Staff want somewhere to lay pens and labels on top of a driverless truck. The top cover has an opening for a shallow tray; design the tray's floor and long sides. Two separate flat plates will close its ends.

- Cover: 2 mm painted steel sheet. The opening is 430 × 95 mm.
- The tray joins the cover from below, with no ledge inside the opening.
- End plates: against both ends of the 430 mm length.
- Usable depth: at least 12 mm below the cover's top.
- Cables cross underneath, 22 mm below the cover's top, and must not be touched.
- Contents: up to 0.5 kg.
- Visible, painted with the cover; 150 a year.

A channel folded from one strip gives the floor and both long sides with two bends and no seam in the floor. It is DC01 sheet, 2 mm thick like the cover, so the two weld together evenly and take the same paint.

The inside width is 95 mm, so the sides continue the edges of the opening without a ledge. They end at the cover's underside, where they are welded. The length is 430 mm, and the ends are cut square for the end plates.

The floor lies 15 mm below the cover's top, enough for pens and a label pad. Its underside is at 17 mm, which leaves 5 mm above the cables. The inside bend radius is 2 mm, a normal bend for this sheet, and easy to wipe out. Half a kilogram is no load for a folded section like this.

The part in FreeCAD (millimetres):

```python
"""Deck well. z = 0 is the ground under the truck; the cover's top is at z = TOP."""

import FreeCAD as App
import Part
from FreeCAD import Vector

SHEET, SHEET_R = 2, 2  # covers and their bend radius
TOP = 800
WELL = (430, 95, 15)


def block(length, width, low, high, radius):
    """A block centred on the z axis, with its two lower edges along x rounded."""
    box = Part.makeBox(length, width, high - low, Vector(-length / 2, -width / 2, low))
    edges = [e for e in box.Edges
             if abs(e.CenterOfMass.z - low) < 0.01 and abs(e.CenterOfMass.x) < 0.01]
    return box.makeFillet(radius, edges)


floor = TOP - WELL[2]
outside = block(WELL[0], WELL[1] + 2 * SHEET, floor - SHEET, TOP - SHEET, SHEET_R + SHEET)
inside = block(WELL[0] + 2, WELL[1], floor, TOP, SHEET_R)  # runs out past the ends and the top

result = outside.cut(inside)
Part.show(result)
```
